The standing winding of a hub motor needs a support between its iron stack and the axle. Heights are from the stack's lower face, upward positive.

- Axle: knurled steel seat of 18.03 mm, ending on a collar at 2.5 mm and usable up to 13 mm.
- Stack: bore 43 mm, 22 mm long with its end plates, pushed on from above and stopped at 0. A nose of 1.5 mm radius, centred at radius 21.9 mm, points inward at 270°.
- Torque up to 5.1 N m both ways, from -20 °C to a hot motor.
- A circuit board lies at -4 mm, held by two M3 x 8 screws at radius 17.5 mm, at 10° and 170°.
- A rotor hub of 33 mm diameter turns inside the stack, down to 12.5 mm.
- 12,000 a year.

Hub, web and rim form one A380 die casting, open both ways for the die. Stack seat, stop and bore are turned in one chucking, so the winding runs true to the axle.

The seat is 43.07 mm, a 0.07 mm press that carries the torque. Cooling by 40 K costs 43 × 9.8e-6 × 40 = 0.017 mm of it. The groove for the nose is loose and only sets the angle.

Three posts reach out to radius 24.5 mm and stop the stack. They hang 4 mm below it, and two are drilled and tapped for the board's screws.

The rim thins to 2.5 mm at its top and leaves about 2 mm round the rotor hub. The inner hub, 25 mm across and 9 mm long, ends at 11.5 mm, 1 mm below the rotor. A 3 mm web with three curved windows joins them; pocket walls have draft.

The model, in build123d:

```python
"""Stator support."""

from math import cos, radians, sin, tan
from build123d import *

lead_in = 0.5  # chamfer on spigots, bores and seats
collar_top_z = -22.5
support_seat_d = 18
stator_bore = 43
stack_z = -24
sheet_t = 0.5
sheets = 40
nose_d, nose_r, nose_angle = 3, 21.9, 270  # keys the stack to its support
end_plate_t = 1
stack_press = 0.07  # the press carries the torque, and the posts stop the stack
support_hub_d, support_hub_l, support_wall = 25, 9, 2.5
support_web_h, support_web_t, pocket_draft = 5, 3, 3
post_r, post_d, post_l, post_reach, post_angles = 17.5, 6.4, 4, 24.5, (10, 170, 270)
kidney_r, kidney_w, kidney_arc, kidney_angles = 15.4, 3, 40, (90, 220, 320)
small_screw_d = 3
small_tap_d = 2.5
post_tap_depth, post_drill_depth = 7.5, 9.5
stack_l = sheets * sheet_t
support_z = stack_z - end_plate_t
core_l = stack_l + 2 * end_plate_t
ON_BASE = (Align.CENTER, Align.CENTER, Align.MIN)


def polar(r, angle):
    return r * cos(radians(angle)), r * sin(radians(angle))


def slope(angle):
    return tan(radians(angle))


def support_pockets():
    """The cast pockets between hub and rim, above and below the web, as two sections."""
    hub_r, rim_r, top_h = support_hub_d / 2, stator_bore / 2 - support_wall, core_l
    hub_h, web_top_h, lean = collar_top_z - support_z, support_web_h + support_web_t, slope(pocket_draft)
    hub_top_h = hub_h + support_hub_l
    above = [(hub_r - lean * (hub_top_h - web_top_h), hub_top_h), (hub_r, web_top_h + 0.6), (hub_r + 0.6, web_top_h), (rim_r - 1.3, web_top_h), (rim_r - 0.7, web_top_h + 0.6), (rim_r, top_h)]
    below = [(rim_r - 0.3, 0), (rim_r - 0.7, support_web_h - 0.6), (rim_r - 1.3, support_web_h), (hub_r + 0.6, support_web_h), (hub_r, support_web_h - 0.6), (hub_r - 0.2, hub_h)]
    return above, below


def make_support_post():
    """A post on +x: its foot stops the stack, its end carries the Hall board."""
    with BuildPart() as post:
        with BuildSketch(), Locations(((post_r + post_reach - post_d / 2) / 2, 0)):
            SlotCenterToCenter(post_reach - post_d / 2 - post_r, post_d)
        extrude(amount=-post_l, taper=pocket_draft)
        with Locations((post_r, 0)):
            Cone(post_d / 2, post_d / 2 + 0.35, support_web_h + 1, align=ON_BASE)
    return post.part


def support_kidneys():
    """The windows in the support's web."""
    with BuildPart() as windows:
        with BuildSketch(Plane.XY.offset(support_web_h - 0.5)):
            for angle in kidney_angles:
                SlotArc(Edge.make_circle(kidney_r, start_angle=angle - kidney_arc / 2, end_angle=angle + kidney_arc / 2), kidney_w)
        extrude(amount=support_web_t + 1, taper=-pocket_draft - 2)
    return windows.part


def make_support_groove():
    """The groove for the laminations' nose."""
    with BuildPart() as groove:
        with Locations(polar(nose_r, nose_angle)):
            Cone(nose_d / 2 + 0.2, nose_d / 2 + 0.45, stack_l + 3, align=ON_BASE)
    return groove.part


outer_r, bore_r, top_h, hub_h = (stator_bore + stack_press) / 2, support_seat_d / 2, core_l, collar_top_z - support_z
above, below = support_pockets()
post, kidneys, groove = make_support_post(), support_kidneys(), make_support_groove()
with BuildPart() as support:
    with BuildSketch(Plane.XZ):
        Polygon((bore_r + lead_in, hub_h), (bore_r, hub_h + lead_in), (bore_r, hub_h + support_hub_l), *above,
                (outer_r - 0.3, top_h), (outer_r, top_h - 1), (outer_r, 0), *below, align=None)
    revolve(axis=Axis.Z)
    with Locations(*[Rot(0, 0, angle) for angle in post_angles]):
        add(post)
    add([kidneys, groove], mode=Mode.SUBTRACT)
    with Locations(*[(*polar(post_r, angle), -post_l) for angle in post_angles[:2]]):
        Cylinder(small_screw_d / 2, post_tap_depth, align=ON_BASE, mode=Mode.SUBTRACT)
        Cylinder(small_tap_d / 2, post_drill_depth, align=ON_BASE, mode=Mode.SUBTRACT)

result = support.part
```
